Design the driven pulley for the shoulder of a small robot arm, 400 a year, running dry inside a sealed cover at up to 4,150 rpm. It bolts to the reducer's input flange, 48 mm across and 5.6 mm thick, with a 29 mm bore and six M3 threads 4.5 mm deep on a 41.5 mm circle; the fixed reducer housing begins 6 mm behind the flange's end face. A 9 mm wide HTD belt of 5 mm pitch, centred 0.75 mm outside that end face, comes from a flanged 26-tooth motor pulley and must turn this one at 0.65 of the motor's speed, with 1.27 N m at the motor.

The speed ratio fixes the teeth: 26 / 0.65 = 40, which makes the outside 62.5 mm. The belt pulls 1.27 N m / 20.7 mm = 61 N, so aluminium 6061-T6 is ample, and it keeps the spinning mass low. I turn the blank and mill the grooves.

The belt has to run almost level with the flange's end. The pulley is therefore a cup that slips 4 mm over the flange, which also centres it. About 5 mm of metal remains between the tooth roots and the 48 mm recess, and 2 mm of air to the reducer housing.

It is 9.5 mm wide for the 9 mm belt. It has no side flanges, since those on the motor pulley guide the belt, and a plain rim lets the belt slip on from outside. The web is 4 mm thick, so M3 × 8 screws reach 4 mm into the 4.5 mm threads.

The model, in CadQuery:

```python
"""Shoulder pulley."""

import math
import cadquery as cq

LEAD_IN = 0.4
CLEARANCE = {3: 3.4}
INPUT_SCREWS = 6
PULLEY_WIDE = 11.5
PULLEY_WEB = 4
GROOVE_FLARE = 6

# reducer's input end
in_d, in_pcd, bore = 48, 41.5, 29

# HTD 5 belt
pitch, land_depth = 5, 0.57
deep, bottom, tip = 2.2, 1.6, 0.48
teeth = 40


def polar(radius, angle, centre=(0, 0)):
    return centre[0] + radius * math.cos(math.radians(angle)), centre[1] + radius * math.sin(math.radians(angle))


def groove_side(radius):
    """One side of the HTD groove that lies on +x: its root, the start and the end of its flank, and the end of the tip's rounding."""
    outside = radius - land_depth
    centre = (outside - deep + bottom, 0)
    along, across = polar(centre[0], -GROOVE_FLARE)
    start = polar(bottom, 90 + GROOVE_FLARE, centre)
    end = polar(math.sqrt((outside - tip) ** 2 - (across + bottom + tip) ** 2) - along, GROOVE_FLARE, start)
    return (outside - deep, 0), start, end, tuple(v * outside / (outside - tip) for v in polar(tip, 90 + GROOVE_FLARE, end))


r1 = teeth * pitch / (2 * math.pi)
outer = round(2 * (r1 - land_depth), 2) / 2
low, high = -PULLEY_WEB, PULLEY_WEB + 1.5

# Sits over the reducer's input end, which is z = 0.
pulley = (
    cq.Workplane("XZ")
    .polyline([
        (outer - LEAD_IN, low),
        (outer, low + LEAD_IN),
        (outer, high - LEAD_IN),
        (outer - LEAD_IN, high),
        (in_d / 2 + LEAD_IN, high),
        (in_d / 2, high - LEAD_IN),
        (in_d / 2, PULLEY_WEB),
        (bore / 2 + LEAD_IN, PULLEY_WEB),
        (bore / 2, PULLEY_WEB - LEAD_IN),
        (bore / 2, LEAD_IN),
        (bore / 2 + LEAD_IN, 0),
        (in_d / 2, 0),
        (in_d / 2, low + LEAD_IN),
        (in_d / 2 + LEAD_IN, low),
    ])
    .close()
    .revolve(360, (0, 0, 0), (0, 1, 0))
)

# screw holes
screw_holes = (
    cq.Workplane("XY")
    .workplane(offset=-0.5)
    .polarArray(in_pcd / 2, 0, 360, INPUT_SCREWS)
    .circle(CLEARANCE[3] / 2)
    .extrude(PULLEY_WEB + 0.5)
)
pulley = pulley.cut(screw_holes)

root, start, end, land = groove_side(r1)
groove = (
    cq.Workplane("XY")
    .workplane(offset=-PULLEY_WIDE)
    .moveTo(r1 + 1, -land[1])
    .lineTo(land[0], -land[1])
    .radiusArc((end[0], -end[1]), -tip)
    .lineTo(start[0], -start[1])
    .threePointArc(root, start)
    .lineTo(*end)
    .radiusArc(land, -tip)
    .lineTo(r1 + 1, land[1])
    .close()
    .extrude(2 * PULLEY_WIDE)
)
grooves = (
    cq.Workplane("XY")
    .polarArray(0, 0, 360, teeth)
    .eachpoint(lambda loc: groove.val().moved(loc))
)

result = pulley.cut(grooves)
```
